Under some arms of a spraying drone a tube hangs down and carries a nozzle. This piece joins the tube's top to the arm.

- Above it: a flat aluminium face 20 mm wide, split along its middle by a 2 mm slit. It has two M4 threads, 8 mm deep, at (-13.5, -5.5) and (13.5, 5.5) mm from the tube's axis; x runs along the slit.
- Screws: M4 x 10 with button heads 7.6 mm across, fitted from below with the tube already in place.
- Tube: laminate, 20 mm outside, 16 mm bore, permanently joined. The hose enters it further down, 51 mm or more below the flat face.
- A knock of 50 N may hit the nozzle sideways, 244 mm below the face.
- Spray and fertiliser. 1,200 a year.

A disc with a spigot does the job, and both are round, so I turn the piece from 6061-T6 bar, part it off and drill two holes. Anodising keeps fertiliser off the metal.

The spigot goes inside the tube, so the outside stays free for the screw heads. At 15.7 mm it leaves 0.15 mm all round for glue, and its 20 mm length ends well above the hose's entry. It can be solid, since no hose passes through it. The knock bends its root with 50 x 240 = 12 N m; over 380 mm³ that is 32 MPa.

The disc is 38 mm across, which just covers the screw heads. They clear the tube by 0.8 mm. At 4 mm thick it leaves 6 mm of each screw in the thread above. The 4.5 mm holes allow for the slit closing a little when the clamp above is tightened.

The model, in CadQuery:

```python
"""Nozzle head."""

import cadquery as cq

CLEAR = {3: 3.4, 4: 4.5, 5: 5.5, 6: 6.6}  # clearance holes
LEAD_IN = 0.5
GLUE_GAP = 0.3  # on the diameter, between a tube and what is bonded to it
HEAD_D = 38
HEAD_T = 4
HEAD_L = 20
HEAD_SCREWS = [(-13.5, -5.5), (13.5, 5.5)]
ROD_D = 20
ROD_WALL = 2
ROD_SPIGOT_R = ROD_D / 2 - ROD_WALL - GLUE_GAP / 2


head = (
    cq.Workplane("XY")
    .circle(HEAD_D / 2)
    .extrude(-HEAD_T)
    .faces("<Z")
    .workplane(origin=(0, 0, 0))
    .circle(ROD_SPIGOT_R)
    .extrude(HEAD_L)
    .faces("<Z")
    .edges()
    .chamfer(LEAD_IN)
    .faces(">Z")
    .workplane(origin=(0, 0, 0))
    .pushPoints(HEAD_SCREWS)
    .hole(CLEAR[4])
)

result = head
```
